- Carries the torque of a toy tank's gear motor to a wheel on each side.
- Datum: the axle's middle, on the toy's centre line, mm.
- Gear motor: plastic output shaft 36.8 long, centred, bored right through at 2.15 +0.05/0.
- Hull sides: 2 thick, with 2.3 holes, from 35.5 to 37.5 on both sides. The axle turns in them.
- Wheels: plastic hubs with blind bores of 1.95, tight from 51.75 to their floor at 58.5.
- Torque: 0.033 N m with the motor stalled, possibly all at one wheel.
- Track tension: 3.2 N on each wheel, at 49.
- The builder pushes it through the motor by hand, from either side, without a press.
- Indoor air; 20,000 a year.

A tight fit along the whole motor shaft could not be pushed in by hand, so the axle grips only in its middle. It is a 2 mm rod that slides through the 2.15 bore. A seat 3 long is upset to 2.15 and then knurled to 2.3 over the crests, and only that bites. Tapers of 0.3 lead it in from either side.

Cold-heading steel C10C suits the upsetting, and zinc plating is enough indoors.

The rod is 117 long, so its ends meet the floors of the wheels' bores at 58.5. The ends are chamfered by 0.3 and knurled to 2.1 for the 1.95 hubs, which still passes the motor's bore and the 2.3 holes.

Stresses are low. Torsion is 16 × 33 / (π × 2³) = 21 MPa. Bending at the hull side is 3.2 × 12.5 / 0.785 = 51 MPa.

CAD program (FreeCAD, mm):

```python
"""Drive axle. A plain rod, knurled at both ends, with a seat upset in its middle for the third knurl."""

import FreeCAD as App
import Part
from FreeCAD import Vector

AXLE_D = 2
AXLE_LENGTH = 117
AXLE_LEAD = 0.3
MOTOR_KNURL = (3, 2.3)
OUTPUT_BORE = 2.15  # ordered to +0.05 / 0; the drive axle's seat has this size before it is knurled


def make_axle():
    """Its knurls are rolled on, and not drawn."""
    axle = Part.makeCylinder(AXLE_D / 2, AXLE_LENGTH, Vector(0, 0, -AXLE_LENGTH / 2))
    return axle.makeChamfer(AXLE_LEAD, [e for e in axle.Edges if isinstance(e.Curve, Part.Circle)])


half = MOTOR_KNURL[0] / 2
profile = Part.makePolygon([
    Vector(AXLE_D / 2, 0, -half - AXLE_LEAD),
    Vector(OUTPUT_BORE / 2, 0, -half),
    Vector(OUTPUT_BORE / 2, 0, half),
    Vector(AXLE_D / 2, 0, half + AXLE_LEAD),
    Vector(AXLE_D / 2, 0, -half - AXLE_LEAD),
])
seat = Part.Face(profile).revolve(Vector(0, 0, 0), Vector(0, 0, 1), 360)

result = make_axle().fuse(seat).removeSplitter()
Part.show(result)
```
